- Job: carries a couch turntable's bearing and chain drive in a floor pit. 250 a year.
- Datum: turntable axis, plate's top face; y points to the drive. Pit floor 106 mm below.
- Bearing: outer ring 980 mm across, twelve M20 screws on 930 mm, first at 15°, 40 mm of thread available; 16 mm dowels at (±465, 0). It must sit flat.
- Load: about 14 kN down, 12 kN m tipping; chain pull up to 15 kN between bearing and drive.
- Drive at (0, 924): four M12 pillars at ±98 mm. Its motor, 167 mm wide at the top face and 123 below, passes through, shifts ±4 mm and has an 8 mm cable beside it.
- Couch cables rise through the centre.
- Floor anchors M20 at (±480, ±420).
- Posts, 20 mm: twelve on 1,380 mm, first at 15°; four at (±340, 680) and (±340, 1,060).
- Two 150 mm beams join on top at x = ±450, from y = 720.

Bearing and drive pull toward each other through the chain, so one plate carries both and closes that force in itself. I cut it from S235, which welds to the beams and posts.

The bearing's screws offer 40 mm of thread, so the plate is 40 mm thick and tapped right through, two diameters deep. Tipping adds only 4 × 12 / (12 × 0.93) = 4.3 kN to a screw.

The outline is an arc of 725 mm radius, 25 mm outside the edge of a post circle's posts, and runs on as a straight tongue, 1,111 mm wide, under the drive and the beams' ends. A 190 mm hole lets the motor shift along y. The cable goes down at the motor's side, at x = ±89, where the wide part leaves (190 - 167) / 2 = 11.5 mm and the narrow part 33.5 mm. In front of the motor or behind it the shift can leave only 7.5 mm, too little for the 8 mm cable. The 500 mm centre hole passes the couch cables.

Welding pulls a plate out of flat. The bearing face is therefore milled, and the bearing's threads and dowel holes are made, after welding. The posts stand 216 mm high round the face and bar a grinding wheel, but a long milling tool reaches down between them.

The part in build123d (millimetres):

```python
"""Pit plate. The origin lies on the turntable's axis at the level of the room's floor, 234 above the plate's top face."""

import math
from collections import namedtuple
from build123d import *

def polar(radius, angle, u=0, v=0):
    return u + radius * math.cos(math.radians(angle)), v + radius * math.sin(math.radians(angle))


def circle_of(count, d, start=0, u=0, v=0):
    return [polar(d / 2, start + 360 * k / count, u, v) for k in range(count)]


def grid(us, vs):
    return [(u, v) for u in us for v in vs]


def both(size):
    return -size, size


def around(centres, pattern):
    return [(u + du, v + dv) for u, v in centres for du, dv in pattern]


CLEAR = {2: 2.4, 3: 3.4, 4: 4.5, 5: 5.5, 6: 6.6, 8: 9, 10: 11, 12: 13.5, 16: 17.5, 20: 22}  # ISO 273 medium
Ring = namedtuple("Ring", "bore race outside low high inner_pcd outer_pcd screw count start dowel")
MAIN_RING = Ring(690, 830, 980, 80, 105, 760, 930, 20, 12, 15, 16)
Chain = namedtuple("Chain", "pitch roller tooth plate wheel pinion centres")
MAIN_CHAIN = Chain(25.4, 15.88, 15, 21, 133, 19, 924)  # ISO 606 16B-1, 158 links; it wraps 120 degrees of the pinion
PILLARS = grid(both(98), both(98))
PIT_Z = -234
PIT_THICK = 40
DISC_R = 677
RIM_R = 700
RIM_POST_D, RIM_POSTS = 20, circle_of(12, DISC_R + RIM_R + 3, 15)
HATCH_POSTS = grid(both(340), (680, 1060))
PLATE_ANCHORS = grid(both(480), both(420))
AXES = {"X": Vector(1, 0, 0), "Y": Vector(0, 1, 0), "Z": Vector(0, 0, 1)}
CUT = Mode.SUBTRACT


def across(axis, at):
    """The plane square to an axis. Its two sizes are (y, z), (x, z) or (x, y)."""
    return {"X": Plane.YZ.offset(at), "Y": Plane.XZ.offset(-at), "Z": Plane.XY.offset(at)}[axis]


def outline(*corners):
    """A closed outline. A corner is (u, v) or (u, v, radius); (u, v, "arc") lies on an arc between its neighbours."""
    edges = []
    for before, corner, following in zip(corners[-1:] + corners[:-1], corners, corners[1:] + corners[:1]):
        if corner[-1] == "arc":
            edges.append(Edge.make_three_point_arc(before[:2], corner[:2], following[:2]))
        elif following[-1] != "arc":
            edges.append(Edge.make_line(corner[:2], following[:2]))
    with BuildSketch() as sketch:
        add(Face(Wire(edges)))
        for u, v, radius in (c for c in corners if len(c) == 3 and c[2] not in (0, "arc")):
            fillet(sketch.vertices().sort_by_distance((u, v))[0], radius)
    face = sketch.sketch.face()
    return face if face.normal_at().Z > 0 else -face


def symmetric(*corners):
    """An outline from its right half."""
    return outline(*corners, *((-c[0], *c[1:]) for c in reversed(corners) if c[0]))


def disc(d, u=0, v=0):
    return Face(Wire.make_circle(d / 2, Plane((u, v, 0))))


def slab(axis, start, end, faces, mode=Mode.ADD):
    """Extrudes one sketch or several along an axis."""
    faces = faces if isinstance(faces, list) else [faces]
    return extrude([across(axis, start) * f for f in faces], end - start, dir=AXES[axis], mode=mode)


def holes(axis, start, end, d, spots):
    slab(axis, start, end, [disc(d, *spot) for spot in spots], CUT)


def plate(axis, start, end, shape, *drilled, windows=()):
    """A flat piece with windows and (diameter, spots) through holes."""
    with BuildPart() as piece:
        slab(axis, start, end, shape)
        for window in windows:
            slab(axis, start, end, window, CUT)
        for d, spots in drilled:
            holes(axis, start, end, d, spots)
    return piece.part


r, pinion, edge = MAIN_RING, [(0, MAIN_CHAIN.centres)], RIM_R + 25
shape = symmetric((0, -edge, "arc"), polar(edge, 40), (polar(edge, 40)[0], MAIN_CHAIN.centres + 170))

result = plate("Z", PIT_Z - PIT_THICK, PIT_Z, shape, (500, [(0, 0)]), (190, pinion), (r.screw, circle_of(r.count, r.outer_pcd, r.start)),
             (12, around(pinion, PILLARS)), (r.dowel, circle_of(2, r.outer_pcd)), (CLEAR[20], PLATE_ANCHORS), (RIM_POST_D + 0.1, RIM_POSTS + HATCH_POSTS))
```
